- Clamps a face mill onto the pilot of its holder, and comes off at every cutter change.
- Datum: the cutter's seat for the screw, a ring from its 50.8 mm bore out to a 70 mm counterbore.
- The pilot's end lies 1.6 mm behind the seat. Its 1-14 UNS thread is full from 4.7 to 45.6 mm behind the seat.
- Four coolant outlets open in the pilot's end on a 38.1 mm circle and must stay free. Coolant at 70 bar fills the space there and mustn't escape forwards.
- Cross drillings feed those outlets from 34 mm behind the seat. They must stay open even with no cutter on, when the screw goes 1.6 mm deeper.
- Tightened to 340 N m with a 9/16 in hexagon key, which gives up to 64 kN.
- Emulsion and chips; 1,000 a year.

A solid screw keeps the coolant behind its head. The head is 63.5 mm across, so it covers the 50.8 mm bore and bears on the ring around it. It is 12.7 mm thick.

The shank is 25.4 mm long. About 19 mm of thread engages, less than one diameter, yet it sees only about 90 MPa in shear. With no cutter on, the tip still stops 7 mm short of the cross drillings.

The root of the head is the weak place. The socket's drilling reaches it and leaves a ring 24.1 mm outside and 14.4 mm inside, or 217 MPa in plain tension. Bending of the head adds to that, so the undercut has a 1.6 mm radius and the 42CrMo4 is hardened and tempered to class 10.9. The peak needs a test.

The screw is turned from bar. The 14.4 mm socket is broached 11 mm deep into a drilling 13 mm deep, which leaves room for chips. It is then blackened.

CAD program (FreeCAD, mm):

```python
"""Lock screw."""

import FreeCAD as App
import Part
from FreeCAD import Vector
from math import cos, pi, radians, sin, sqrt, tan

IN = 25.4
DRILL_POINT = 140
LOCK_D = IN
HEAD_D, HEAD_T, HEAD_CHAMFER, SOCKET_AF = 2.5 * IN, IN / 2, 1, 14.4  # takes a 9/16 in hexagon key
SHANK_L, TIP_CHAMFER = IN, 1.5
SOCKET_DEPTH, SOCKET_DRILL_DEPTH, UNDERCUT_D, UNDERCUT_W, UNDERCUT_R = 11, 13, 22.8, 4, 1.6


def cone_l(large_d, small_d, angle):
    return (large_d - small_d) / 2 / tan(radians(angle / 2))


def polygon_xz(points):
    return Part.makePolygon([Vector(x, 0, z) for x, z in points])


def revolved(wire):
    return Part.Face(wire).revolve(Vector(0, 0, 0), Vector(0, 0, 1), 360)


def drilled(d, depth, point=DRILL_POINT):
    """What a drill takes out below z = 0."""
    return revolved(polygon_xz([(0, 0), (0, -depth - cone_l(d, 0, point)), (d / 2, -depth), (d / 2, 0), (0, 0)]))


head, shank, neck = HEAD_D / 2, LOCK_D / 2, UNDERCUT_D / 2
outline = polygon_xz([
    (neck + UNDERCUT_R, 0), (head - HEAD_CHAMFER, 0), (head, HEAD_CHAMFER),
    (head, HEAD_T - HEAD_CHAMFER), (head - HEAD_CHAMFER, HEAD_T), (0, HEAD_T),
    (0, -SHANK_L), (shank - TIP_CHAMFER, -SHANK_L), (shank, TIP_CHAMFER - SHANK_L),
    (shank, neck - shank - UNDERCUT_W), (neck, -UNDERCUT_W), (neck, -UNDERCUT_R),
])
undercut = Part.Arc(
    Vector(neck, 0, -UNDERCUT_R),
    Vector(neck + UNDERCUT_R * (1 - sqrt(0.5)), 0, -UNDERCUT_R * (1 - sqrt(0.5))),
    Vector(neck + UNDERCUT_R, 0, 0),
).toShape()
screw = revolved(Part.Wire([undercut] + outline.Edges))

# Hexagon socket, with room for the broach's chips below it
screw = screw.cut(drilled(SOCKET_AF, SOCKET_DRILL_DEPTH).translated(Vector(0, 0, HEAD_T)))
corner = SOCKET_AF / 2 / cos(pi / 6)
corners = [Vector(corner * cos(i * pi / 3), corner * sin(i * pi / 3), HEAD_T) for i in range(6)]
hexagon = Part.Face(Part.makePolygon(corners + corners[:1]))
screw = screw.cut(hexagon.extrude(Vector(0, 0, -SOCKET_DEPTH)))

result = screw.removeSplitter()
Part.show(result)
```
